A press carriage runs up and down between two columns. Two equal plates, one in front and one behind, form its body. Sizes run from the carriage's middle.

- Guide rollers, 106 across and 64 wide, have their axes at 520 to each side, 102 above and below. The space between the two plates is only 40.
- The column rails begin at 560 to each side.
- Roller brackets bolt to the outer face with M12 screws at 423 (heights -132, 0 and 132) and 535 (height 0), on both sides.
- In the middle, the piston rod's seat is a welded plate 152 wide with its underside at -12. The wheel's mounting plate, 250 wide, has its top at -218. Both are welded to the part.
- The 50 kN press force passes between these plates, partly through separate ribs. Allow 5 kN sideways at the wheel, 385 below the middle.
- The rod joint should add as little height as possible.
- 120 plates a year.

The rollers are wider than the gap between the plates, so the outline has to go round them. Each wing stops at 455, 12 mm short of the rollers. A tongue 74 high runs on between the upper and lower roller to 555, carries the outermost screw, and keeps 5 mm from the rail.

The wings are 300 high for the three inner screws. In the middle the top edge dips to -12, and the rod's joint sits in this vee instead of on top of the wings.

Stress is not the issue. The sideways load makes 5 kN x 385 mm = 1.9 kN m. On one plate alone, at the 206 mm high middle, that is 18 MPa. The 15 mm thickness gives the M12 screws enough thread.

I laser-cut the plate from S235. It is symmetrical, so one pattern serves front and back.

The part in OpenSCAD (millimetres):

```openscad
// Vee plate.

$fn = 96;

VEE_T = 15;
WING_H = 150;
WING_X = 455;
KNEE_X = 283;
ELBOW_X = 430;
KEEL_X = 150;
KEEL_Z = -218;
SADDLE_Z = -12;
TONGUE_X = 555;
TONGUE_H = 37;
RIB_X = [56, 76];
SIDE_BOLTS = [[423, -132], [423, 0], [423, 132], [535, 0]];

module holes(d, points) {
    for (p = points)
        translate(p) circle(d = d);
}

right = [
    [KEEL_X, KEEL_Z], [ELBOW_X, -WING_H], [WING_X, -WING_H], [WING_X, -TONGUE_H],
    [TONGUE_X, -TONGUE_H], [TONGUE_X, TONGUE_H], [WING_X, TONGUE_H], [WING_X, WING_H],
    [KNEE_X, WING_H], [RIB_X[1], SADDLE_Z]
];
left = [for (i = [len(right) - 1 : -1 : 0]) [-right[i][0], right[i][1]]];

linear_extrude(height = VEE_T)
    difference() {
        polygon(concat(right, left));
        holes(12, [for (p = SIDE_BOLTS, k = [-1, 1]) [k * p[0], p[1]]]);
    }
```
